Solar panels on a satellite are thin sandwiches and cannot hold a screw at their edge. A solid insert must pass the load of each hinge into the panel.

- Panel: 20 mm honeycomb between 0.3 mm aluminium skins. The honeycomb can be cut away for the insert before the skins are bonded.
- The hinge bolts on 15 mm outside the panel's edge, with two M6 screws 40 mm apart on the panel's middle plane. They need 13 mm of thread.
- The hinge axis is 28 mm off the middle plane, on either face, depending on the edge.
- When the wing folds, the insert comes to rest on the fitting across the hinge, in the plane of the hinge axis, and so sets the gap between layers.
- Spring load: up to 8 N m about the hinge axis.
- 24 a year; the panel passes from sun to shadow up to twice a day.

The piece has two halves with different jobs. Inside the panel a tongue, 70 mm long, 64 mm wide and 20 mm thick, replaces the honeycomb and bonds to both skins. As a couple across 20 mm, 8 N m is 400 N on each face, or 0.09 MPa over 4,480 mm². That is very little for epoxy, which leaves room for the strain of hot and cold cycles.

Outside, a head 15 mm long is 56 mm thick. Its faces stand 28 mm either side of the middle plane, so folded blocks meet exactly in the plane of the hinge axis. Being symmetrical, it serves hinges on either face of the panel.

The two M6 threads are 13 mm deep and end inside the head, so they have thick metal round them for their full depth.

6061-T6 grows with heat like the panel's aluminium skins. Two milling settings, one from each side, make the step.

CAD program (FreeCAD, mm):

```python
"""Hinge block. x = 0 on the face that takes the hinge, and x runs into the panel, whose edge is at x = 15; z = 0 on the panel's middle plane."""

import FreeCAD as App
import Part
from FreeCAD import Vector

LAYER = 56  # from one folded layer to the next
LEAF_LENGTH = 35
LEAF_SCREWS = 40
PANEL_CORE = 20
HINGE_GAP = 50
FITTING_WIDTH = 64
BLOCK_HEAD, BLOCK_TONGUE = HINGE_GAP - LEAF_LENGTH, 70
PITCH = {3: 0.5, 4: 0.7, 5: 0.8, 6: 1.0, 8: 1.25, 10: 1.5, 12: 1.75, 16: 2.0, 20: 2.5}


def drill(shape, places, d, depth):
    for point, normal in places:
        shape = shape.cut(Part.makeCylinder(d / 2, depth, point, -normal))
    return shape


def tap(shape, places, d, depth):
    """A blind thread; the core hole runs on under it."""
    shape = drill(shape, places, d, depth)
    return drill(shape, places, round(d - PITCH[d], 1), depth + 2 * PITCH[d])


LEAF_BOLTS = [(0, -LEAF_SCREWS / 2), (0, LEAF_SCREWS / 2)]


def leaf_taps(x, way):
    """The two threads that take a hinge leaf, in a face across x."""
    return [(Vector(x, y, 0), Vector(way, 0, 0)) for _, y in LEAF_BOLTS]


head = Part.makeBox(BLOCK_HEAD, FITTING_WIDTH, LAYER, Vector(0, -FITTING_WIDTH / 2, -LAYER / 2))
tongue = Part.makeBox(BLOCK_HEAD + BLOCK_TONGUE, FITTING_WIDTH, PANEL_CORE, Vector(0, -FITTING_WIDTH / 2, -PANEL_CORE / 2))
block = head.fuse(tongue).removeSplitter()
block = tap(block, leaf_taps(0, -1), 6, 13)

result = block
Part.show(result)
```
